A cast electrical housing is open at the front and must be closed to IP65; a decorative cover clips on over the closure. Datum: the housing's vertical centre line and underside, seen from the front; millimetres.

- Mouth: x = ±314, z = 17.5 to 135.
- A sponge gasket in a groove runs 3.6 outside the mouth and pushes back with 0.3 N/mm. The closure must bear metal on metal beside it.
- Tapped M4 holes: x = ±58, ±174 and ±290 at z = 8.5 and 144; x = ±323 at z = 76.25.
- The cover's pegs, 7.5 wide and 2 high, pass at x = 0 and ±232, z = 8.5 and 144.
- Three light guides of 3.9 diameter pass at x = 0 and ±7.7, z = 83. A small circuit board behind hangs on two points at x = ±25, z = 83.
- Room: x = ±328, z = 2 to 151, 5 in front of the housing, screw heads included.
- It must be earthed through its screws. 20,000 a year.

A flat steel sheet 1.5 mm thick closes the mouth. The gasket is about 1.5 m long, so it pushes with 450 N, or 32 N on each of 14 screws. Being flat, the sheet seats directly on the housing beside the groove, and the groove alone sets the gasket's squeeze.

The lid measures 654 x 143.5 mm and laps the mouth by 13 mm. That covers gasket and screw line, and still leaves more than 1 mm to the cover's rim. The pegs pass through six notches in the long edges, 10.4 mm wide and 6 mm deep, which stay outside the gasket.

Three 4 mm holes take the light guides, which are bonded in. Two of 4.2 mm take blind standoffs for the circuit board, so neither opens a path for water.

Zinc keeps the sheet conductive under the screw heads, where paint would insulate it. All features are holes or edges, so the lid is pierced and then blanked, with no bending.

CAD program (FreeCAD, mm):

```python
"""Link lid, drawn lying flat: y here is the brief's z, and the face on z = 0 bears on the housing, which is called the tub below."""

import FreeCAD as App
import Part
from FreeCAD import Vector

CLEAR = {3: 3.4, 4: 4.5, 5: 5.5, 6: 6.6, 8: 9}  # ISO 273 clearance holes
ROOM_X, ROOM_R, ROOM_LOW = 314, 5, 17.5  # the tub's mouth
LINK_ROOM_TOP = 135
LID_T, LID_LAP, LID_SCREW_OUT = 1.5, 13, 9  # lap and screw line count outward from the mouth
LID_SCREW_X = [-290, -174, -58, 58, 174, 290]
LINK_SCREW_Z = [(ROOM_LOW + LINK_ROOM_TOP) / 2]
PEG_X = [-232, 0, 232]  # split snap pegs on the lid's screw lines
PEG_T = 2
PEG_SHOULDER = 7.4
LIGHT_Z = 83
LIGHT_PITCH = 7.7
LIGHT_SEAT_D = 4
LIGHT_BOARD_HOLES = 50
SIDES = (-1, 1)


def screw_lines(room_top):
    return ROOM_LOW - LID_SCREW_OUT, room_top + LID_SCREW_OUT


def lid_screws(room_top, side_z):
    return [(x, z) for z in screw_lines(room_top) for x in LID_SCREW_X] + [(s * (ROOM_X + LID_SCREW_OUT), z) for s in SIDES for z in side_z]


LINK_LID_SCREWS = lid_screws(LINK_ROOM_TOP, LINK_SCREW_Z)


def rounded_rectangle(x, y, width, height, radius):
    """A face in XY, centred on (x, y)."""
    dx, dy = width / 2 - radius, height / 2 - radius
    corners = [(x + dx, y + dy, 0), (x - dx, y + dy, 90), (x - dx, y - dy, 180), (x + dx, y - dy, 270)]
    arcs = [Part.makeCircle(radius, Vector(cx, cy, 0), Vector(0, 0, 1), a, a + 90) for cx, cy, a in corners]
    edges = []
    for i, arc in enumerate(arcs):
        start = arcs[i - 1].valueAt(arcs[i - 1].LastParameter)
        edges += [Part.makeLine(start, arc.valueAt(arc.FirstParameter)), arc]
    return Part.Face(Part.Wire(edges))


def mouth(room_top, out=0):
    """The outline of a tub's mouth, grown by out."""
    return rounded_rectangle(0, (ROOM_LOW + room_top) / 2, 2 * (ROOM_X + out), room_top - ROOM_LOW + 2 * out, ROOM_R + out)


def hole(x, y, diameter):
    return Part.makeCylinder(diameter / 2, LID_T + 2, Vector(x, y, -1))


def lid(room_top, screws):
    plate = mouth(room_top, LID_LAP).extrude(Vector(0, 0, LID_T))
    cutters = [hole(x, z, CLEAR[4]) for x, z in screws]
    rows = (ROOM_LOW - LID_LAP, room_top + LID_LAP)
    for z in rows:  # notches for the cover's pegs
        for x in PEG_X:
            notch = rounded_rectangle(x, z, PEG_SHOULDER + 3, 2 * (LID_LAP - LID_SCREW_OUT + PEG_T), 1.5)
            notch.translate(Vector(0, 0, -1))
            cutters.append(notch.extrude(Vector(0, 0, LID_T + 2)))
    plate = plate.cut(cutters)
    corners = [
        e
        for e in plate.Edges
        if abs(e.CenterOfMass.z - LID_T / 2) < 1e-4
        and min(abs(e.CenterOfMass.y - z) for z in rows) < 1e-4
        and abs(e.CenterOfMass.x) < LID_SCREW_X[-1]
    ]
    return plate.makeFillet(1, corners)


STANDOFF_D = 4.2

light_holes = [hole(i * LIGHT_PITCH, LIGHT_Z, LIGHT_SEAT_D) for i in (-1, 0, 1)]
light_holes += [hole(s * LIGHT_BOARD_HOLES / 2, LIGHT_Z, STANDOFF_D) for s in SIDES]

result = lid(LINK_ROOM_TOP, LINK_LID_SCREWS).cut(light_holes)
Part.show(result)
```
